Design the hood over the electronics at the front of a spraying drone. Origin: on the floor under the middle; x aft, z up.

- It sits over two rails, outer faces at y = ±151, with M3 threads at x = −166, z = 490.
- Two arms leave through its sides, with axes through (−242, ±168, 490), 20° forward of square. Their lock sleeves are 55 mm across.
- A separate nose tray closes the front below a seam: level at z = 541 back to x = −361, then down to z = 462 at x = −290. The tray's lip inside reaches z = 545, with screws from below at (−423, ±40).
- The top deck is at z = 637, from x = −288 to −186, ±55 mm wide.
- The electronics stand over a floor at z = 514.5, and a bulkhead at x = −178 closes their room at the rear. Foam seals round both press against the hood's inside; the floor's reaches up to z = 522.5.
- The tank's front face is at x = −145 at z = 520, leaning forward to −161 at z = 630.

It lifts off upward. Leave a place for a badge. Sun, rain, spray; 1,500 a year.

Sun and weather point to ASA, coloured through. I mould it with a 2.2 mm wall: thermoforming would be cheaper to start, but can't form the bosses and pads inside, and 1,500 a year can carry a mould.

The roof rises from the nose to z = 700 at the rear, about 50 mm above the back of the top deck, where tall modules can stand. The rear edge leans forward with the tank and stays clear of it.

The arm openings are arches of 30 mm radius, 2.5 mm clear of the sleeves. They are open at the foot, so the hood lifts straight off with the arms in place.

Two pads rest against the rails where the M3 screws pass; these holes are drilled afterwards in a jig. Upright, their faces would drag on the mould's core over a height of about 67 mm, so they have 0.6° of draft, with y = ±151 kept at the floor's z = 514.5. The screws draw shut the 0.26 mm that this leaves beside them. Two bosses take the tray's tapping screws from below. The badge recess on the roof also takes the sprue, whose stub is milled flush and then hidden.

The part in CadQuery (millimetres):

```python
"""Canopy."""

import math
import cadquery as cq

ARM_Z = 490
SIDE_HINGE_X, SIDE_HINGE_Y = 242, 168
SIDE_SWEEP = 20
RAIL_W = 25
RAIL_Y = 138.5
BODY_Y = RAIL_Y + RAIL_W / 2
BODY_HI = 514.5  # the floor, where the pads' faces stand at BODY_Y
M3_CLEAR = 3.4
TAPPING_PILOT = 2.4
PILOT_DEPTH = 10
LEAST_DRAFT = 0.6
CANOPY = [(-450, 564, (33, 559), (47, 553), (61, 547), 66, 0),
          (-410, 588, (54, 583), (68, 565), (81, 547), 86, 0),
          (-370, 613, (72, 604), (87, 576), (102, 549), 106, 0),
          (-330, 634, (87, 623), (99, 592), (122, 565), 127, 0),
          (-290, 653, (96, 640), (108, 610), (135, 586), 143, 0),
          (-250, 670, (104, 654), (116, 626), (143, 602), 152, 0),
          (-210, 684, (110, 667), (122, 639), (148, 615), 155.5, 0),
          (-170, 696, (115, 679), (125, 652), (150, 628), 156.5, 4),
          (-130, 706, (119, 690), (127, 663), (151, 640), 157, 6)]
SHELL_WALL, RIM_Z, SKIRT_Z, SEAM_Z, SPINE_Y = 2.2, 462, 466, 541, 46
NOSE_X, NOSE_LEAN, BROW = -443, 3, (-408, 590)
SEAM_FROM, SEAM_TO = -361, -290
LAP = 4
CANOPY_REAR = [(-146, RIM_Z), (-164, 630), (-171, 720)]
SHIELD_AT, SHIELD_SLOPE, SHIELD_POINT, SHIELD_L, SHIELD_Y = (-272, 659), 23, 54, 50, 43
SHIELD_STEP = 0.2
SHIELD_DIP = 2.2
ARCH_R = 30
CANOPY_SCREW_X = -166
TRAY_SCREW = (-423, 40)
BOSS_D = 6.5


def tan(degrees):
    return math.tan(math.radians(degrees))


def left_of(v):
    return cq.Vector(-v.y, v.x)


def outline(corners, inset=0.0):
    """The anticlockwise corners (x, y), drawn in all round by inset."""
    points = [cq.Vector(*c) for c in corners]
    drawn = []
    for k, p in enumerate(points):
        into, out = (p - points[k - 1]).normalized(), (points[(k + 1) % len(points)] - p).normalized()
        left = left_of((into + out).normalized())
        drawn.append(p + left * (inset / left.dot(left_of(out))))
    return drawn


def side_view(corners):
    """A side view through these corners (x, z), extruded across the full width."""
    return cq.Workplane("XZ", origin=(0, 200, 0)).polyline(corners).close().extrude(400)


def canopy_corners(k, wall):
    """One side of section k, from the crown down to 20 mm below the rim, drawn in by the wall."""
    def corners(row):
        _, crown, edge, ledge, shoulder, rim, spine = row
        roof = lambda y: crown - (crown - edge[1]) * (y / edge[0]) ** 2
        inner = min(SPINE_Y, edge[0] / 2.4)
        outer = inner * 1.22
        foot = (rim + (rim - shoulder[0]) * 20 / (shoulder[1] - RIM_Z), RIM_Z - 20)
        return [cq.Vector(*p) for p in ((0, crown + spine), (inner, roof(inner) + spine), (outer, roof(outer)), edge, ledge, shoulder, foot)]

    before, after = CANOPY[max(k - 1, 0)], CANOPY[min(k + 1, len(CANOPY) - 1)]
    points, drawn = corners(CANOPY[k]), []
    for i, (p, a, b) in enumerate(zip(points, corners(before), corners(after))):
        out = (points[i + 1] - p if i + 1 < len(points) else p - points[i - 1]).normalized()
        into = (p - points[i - 1]).normalized() if i else cq.Vector(out.x, -out.y)
        normal = left_of((into + out).normalized())
        square = normal.dot(left_of(out))
        slope = normal.dot(b - a) / (after[0] - before[0]) * square
        drawn.append(p - normal * (wall * math.hypot(1, slope) / square))
    return drawn[:-1] + [cq.Vector(drawn[-1].x, points[-1].y)]


def canopy_section(k, wall):
    half = canopy_corners(k, wall)
    points = [cq.Vector(-p.x, p.y) for p in half[:0:-1]] + half
    section = cq.Workplane("YZ", origin=(CANOPY[k][0], 0, 0)).moveTo(points[0].x, points[0].y)
    for i in range(1, len(points) - 1):
        before, at, after = points[i - 1:i + 2]
        share = lambda other: 0.6 if i == len(half) - 1 else min(0.3, 4 / (other - at).Length)
        start, end = at + (before - at) * share(before), at + (after - at) * share(after)
        section = section.lineTo(start.x, start.y).bezier([start, at, end])
    return section.lineTo(points[-1].x, points[-1].y).close().val()


def hood(wall=0):
    """The canopy's lofted form, carried down over the nose tray; with a wall, the room inside it."""
    nose = lambda z: NOSE_X + (z - RIM_Z) * tan(NOSE_LEAN)
    brow = (nose(SEAM_Z + 2), SEAM_Z + 2)
    side = [(nose(400), 400), (0, 400), (0, 800), (BROW[0] + (BROW[0] - brow[0]) * (800 - BROW[1]) / (BROW[1] - brow[1]), 800), brow]
    profile = (
        side_view(outline(side, wall))
        .edges("|Y")
        .edges(cq.selectors.NearestToPointSelector((brow[0], 0, brow[1])))
        .fillet(6 - wall)
    )
    body = cq.Solid.makeLoft([canopy_section(k, wall) for k in range(len(CANOPY))])
    return cq.Workplane(obj=body).intersect(profile)


SHIELD = cq.Plane(origin=(SHIELD_AT[0], 0, SHIELD_AT[1]), xDir=(1, 0, tan(SHIELD_SLOPE)), normal=(-tan(SHIELD_SLOPE), 0, 1))


def canopy_body(wall=0):
    """The canopy before its openings are cut; with a wall, the room inside it."""
    badge = [(-SHIELD_POINT, 0), (0, -SHIELD_Y), (SHIELD_L, -SHIELD_Y), (SHIELD_L, SHIELD_Y), (0, SHIELD_Y)]
    rear_edge = SHIELD.toWorldCoords((SHIELD_L, 0))
    form = hood(wall)
    sections = [
        cq.Workplane(SHIELD).workplane(offset=z).polyline(outline(badge, -z - wall * math.sqrt(2))).close().val()
        for z in (-10, 6)
    ]
    floor = form.rotate(rear_edge, rear_edge + cq.Vector(0, 1, 0), -SHIELD_DIP).translate((0, 0, -SHIELD_STEP))
    shield = cq.Workplane(obj=cq.Solid.makeLoft(sections, True)).cut(floor)
    keep = [(NOSE_X - 20, SKIRT_Z), (CANOPY_REAR[0][0], SKIRT_Z), *CANOPY_REAR[1:], (NOSE_X - 20, CANOPY_REAR[-1][1])]
    return form.cut(shield).intersect(side_view(keep))


def arch(plane, radius, depth, length):
    """An opening with a round top, open at the foot, whose sides flare for the mould."""
    flare = 3
    x, y = radius * math.cos(math.radians(flare)), radius * math.sin(math.radians(flare))
    foot = x + (depth + y) * tan(flare)
    return (
        cq.Workplane(plane)
        .moveTo(x, y)
        .threePointArc((0, radius), (-x, y))
        .lineTo(-foot, -depth)
        .lineTo(foot, -depth)
        .close()
        .extrude(length)
    )


def canopy_openings():
    """What is cut from the canopy's wall: the nose tray's place and an arch for each front arm."""
    cuts = side_view([(NOSE_X - 20, RIM_Z), (SEAM_TO, RIM_Z), (SEAM_FROM, SEAM_Z), (NOSE_X - 20, SEAM_Z)])
    sweep = math.radians(SIDE_SWEEP)
    for side in (-1, 1):
        out = cq.Vector(-math.sin(sweep), side * math.cos(sweep), 0)
        hinge = cq.Vector(-SIDE_HINGE_X, side * SIDE_HINGE_Y, ARM_Z)
        across = cq.Plane(origin=hinge - out * 70, xDir=cq.Vector(0, 0, 1).cross(out), normal=out)
        cuts = cuts.union(arch(across, ARCH_R, 40, 80))
    return cuts


TRAY_TOP = SEAM_Z + LAP


def canopy_bosses():
    """Two bosses for the tray's screws, and two pads that bear on the rails."""
    screws = [(TRAY_SCREW[0], side * TRAY_SCREW[1]) for side in (-1, 1)]
    bosses = (
        cq.Workplane("XY", origin=(0, 0, TRAY_TOP))
        .pushPoints(screws)
        .circle((BOSS_D - 0.5) / 2)
        .extrude(40, taper=-0.6)
    )
    # The pads grow toward the top, as the mould's core draws out downward
    sections = []
    for z in (ARM_Z - 8, ARM_Z + 92):
        inset = (BODY_HI - z) * tan(LEAST_DRAFT)
        x0, x1 = CANOPY_SCREW_X - 6 + inset, CANOPY_SCREW_X + 6 - inset
        y0, y1 = BODY_Y + inset, BODY_Y + 12
        sections.append(
            cq.Workplane("XY", origin=(0, 0, z)).polyline([(x0, y0), (x1, y0), (x1, y1), (x0, y1)]).close().val()
        )
    pad = cq.Workplane(obj=cq.Solid.makeLoft(sections, True))
    pilots = (
        cq.Workplane("XY", origin=(0, 0, TRAY_TOP))
        .pushPoints(screws)
        .circle(TAPPING_PILOT / 2)
        .extrude(PILOT_DEPTH, taper=LEAST_DRAFT)
    )
    return bosses.union(pad).union(pad.mirror("XZ")).intersect(hood(SHELL_WALL / 2)).cut(pilots)


def make_canopy():
    screw_holes = (
        cq.Workplane("XZ")
        .center(CANOPY_SCREW_X, ARM_Z)
        .circle(M3_CLEAR / 2)
        .extrude(BODY_Y + 10, both=True)
    )
    return (
        canopy_body()
        .cut(canopy_body(SHELL_WALL))
        .cut(canopy_openings())
        .union(canopy_bosses())
        .cut(screw_holes)
    )


result = make_canopy()
```
